Design the lid of a small wheel gearbox on a robot's left side. Origin: wheel axle; x rearward, y up, z outward from the motor's face.
- Case rim at z 15.5, its outline a belt round circles of radius 20.3 at (0, 0), 15.3 at (-55, 4.5) and 5 at (-60, -14.5). Screw bosses with 1.7 pilots: (21.5, 0), (-43, -13), (-65.5, 10.5).
- Gear pins, 2 mm, need their outer ends held: (-38.9, 3.2), ending at z 14.8, gear up to 9.7; (-20.9, 1.7), ending at 17, gear up to 15.1. Up to 20 N each.
- Axle bush, 8 outside, 5 long, z 15.2 to 20.2; 40 N. The 5 mm axle runs out through it to the wheel.
- A 4 mm pivot pin passes through at (-60, -14.5).
- Outside: housing wall at z 20. Round the axle the hollow wheel starts at 18.5, free to radius 26; its hub starts at 22.
- Household dust. 60,000 a year.

Two gear pins, a bush and a pivot pin need support at four depths, so I make a flat 2 mm plate on the case's rim and let bosses reach from it in both directions. Moulded in ABS, all of them come out along one axis.

The first pin ends below the rim, so a 5 mm boss hangs down to z 9.9, 0.2 clear of its gear. The second pin ends inside the plate's thickness, and a low cap outside closes its hole.

The axle bush presses into a 7.94 bore. Its boss, 11.6 across, stands out to 21.4 inside the hollow wheel, 0.6 short of the hub. Past the lead-in the bush bears on 4.3 of its length, at 40 N with 40 / (8 x 4.3) = 1.2 MPa, so ABS is enough. The pivot pin is pressed through a 3.94 bore whose boss stops 0.4 before the housing wall.

Three 2.5 mm holes take the screws: one in a lug at the rear, two in the plate itself.

CAD program (CadQuery, mm):

```python
"""Left gear cover."""

from math import acos, atan2, cos, degrees, hypot, radians, sin, tan
import cadquery as cq


def polar(r, angle, centre=(0, 0)):
    return centre[0] + r * cos(radians(angle)), centre[1] + r * sin(radians(angle))


WALL = 2
DRAFT = 0.6
TIGHT = 0.06
LEAD_IN = 0.4
LAND = 2.8
BIG, SMALL = 2.6, 2.2  # thread-forming screws
CLEAR = {BIG: 2.9, SMALL: 2.5}
BOSS = {BIG: 5.6, SMALL: 4.8}
WHEEL_R = 32.5
PIVOT = (-60, 18)
PIVOT_D = 4
ARM_Y = 88.5
CASE_H = 15.5
ROOF = 52.8
ARM_TILT, CASE_R, CASE_NOSE_R = -4.7, ROOF - WHEEL_R, 15.3
WHEEL_GEARS = [(0.6, 12, 42), (0.6, 12, 48), (0.7, 12, 48)]  # module, pinion, wheel: 56 to 1
WHEEL_LAYERS = [(2.6, 5.3), (5.9, 9.2), (9.9, 14.9)]
CASE_SCREWS = [(21.5, 0), (-43, -13), (-65.5, 10.5)]
AXLE_D = 5
BUSH_D = 8
BUSH_L = 5
BUSH_Z = (4.6, 15.2)
HOOD = (-71.5, 35.5, 87.6, 108.5, 125)  # inside: front, rear, inner wall, wall beside the case, wall beside the tyre
PIN_D = 2


def belt(z, *circles):
    """The outline of a belt round circles (centre, radius), given anticlockwise."""
    leaves = [degrees(atan2(b[1] - a[1], b[0] - a[0]) - acos((ra - rb) / hypot(b[0] - a[0], b[1] - a[1])))
              for (a, ra), (b, rb) in zip(circles, circles[1:] + circles[:1])]
    plan = cq.Workplane("XY", origin=(0, 0, z))
    for k, (centre, r) in enumerate(circles):
        start = leaves[k - 1]
        first_point = polar(r, start, centre)
        plan = plan.lineTo(*first_point) if k else plan.moveTo(*first_point)
        middle = polar(r, start + (leaves[k] - start) % 360 / 2, centre)
        plan = plan.threePointArc(middle, polar(r, leaves[k], centre))
    return plan.close()


def boss(d, z0, z1, at=(0, 0)):
    """A round boss from z0 to z1, narrowing by its draft."""
    height = abs(z1 - z0)
    way = 1 if z1 > z0 else -1
    return cq.Workplane(obj=cq.Solid.makeCone(
        d / 2, d / 2 - height * tan(radians(DRAFT)), height, cq.Vector(*at, z0), cq.Vector(0, 0, way)))


def bore(d, mouth, end, at=(0, 0), lead=LEAD_IN, land=None):
    """A cored hole with a lead-in at its mouth. With land, only so much at its far end is without draft."""
    way, r = 1 if end > mouth else -1, d / 2
    wide = r + (abs(end - mouth) - land) * tan(radians(DRAFT + 0.2)) if land else r
    profile = [(0, mouth), (wide + lead, mouth), (wide, mouth + way * lead),
               *([(r, end - way * land)] if land else []), (r, end), (0, end)]
    return cq.Workplane("XZ").polyline(profile).close().revolve(360, (0, 0), (0, 1)).translate((*at, 0))


def holes(d, at, z0, z1):
    return cq.Workplane("XY", origin=(0, 0, z0)).pushPoints(at).circle(d / 2).extrude(z1 - z0)


def centres(stage):
    return stage[0] * (stage[1] + stage[2]) / 2


WHEEL_AXES = [polar(-sum(centres(stage) for stage in WHEEL_GEARS[k:]), ARM_TILT) for k in range(3)] + [(0, 0)]
CASE_PIVOT = (PIVOT[0], PIVOT[1] - WHEEL_R)
WHEEL_PINS = (0.8, 3)  # where each gear pin starts; the cover holds its other end
PIN_L = 14


def case_plan(z, inset=0):
    return belt(z, (WHEEL_AXES[0], CASE_NOSE_R - inset), (CASE_PIVOT, 5 - inset), ((0, 0), CASE_R - inset))


_, first, second, _ = WHEEL_AXES
top = CASE_H + WALL

cover = case_plan(CASE_H, 0.2).extrude(WALL, taper=DRAFT)
for screw in CASE_SCREWS:
    cover = cover.union(boss(BOSS[SMALL] + 0.3, CASE_H, top, screw))

result = (
    cover
    .union(boss(5, CASE_H, WHEEL_LAYERS[2][0], first))
    .union(boss(5, CASE_H, WHEEL_LAYERS[2][1] + 0.35, second))
    .union(boss(5, top, top + 0.8, second))
    .cut(bore(PIN_D + 0.05, WHEEL_LAYERS[2][0], WHEEL_PINS[0] + PIN_L + 0.3, first, 0.3, LAND))
    .cut(bore(PIN_D + 0.05, WHEEL_LAYERS[2][1] + 0.35, WHEEL_PINS[1] + PIN_L + 0.3, second, 0.2))
    .union(boss(BUSH_D + 3.6, top, BUSH_Z[1] + BUSH_L + 1.2))
    .cut(bore(BUSH_D - TIGHT, CASE_H, BUSH_Z[1] + BUSH_L, land=LAND))
    .cut(holes(AXLE_D + 1, [(0, 0)], CASE_H, CASE_H + 9))
    .union(boss(PIVOT_D + 4, top, HOOD[3] - ARM_Y - 0.4, CASE_PIVOT))
    .cut(bore(PIVOT_D - TIGHT, CASE_H, HOOD[3] - ARM_Y - 0.4, CASE_PIVOT, land=LAND))
    .cut(holes(CLEAR[SMALL], CASE_SCREWS, CASE_H, top))
)
```
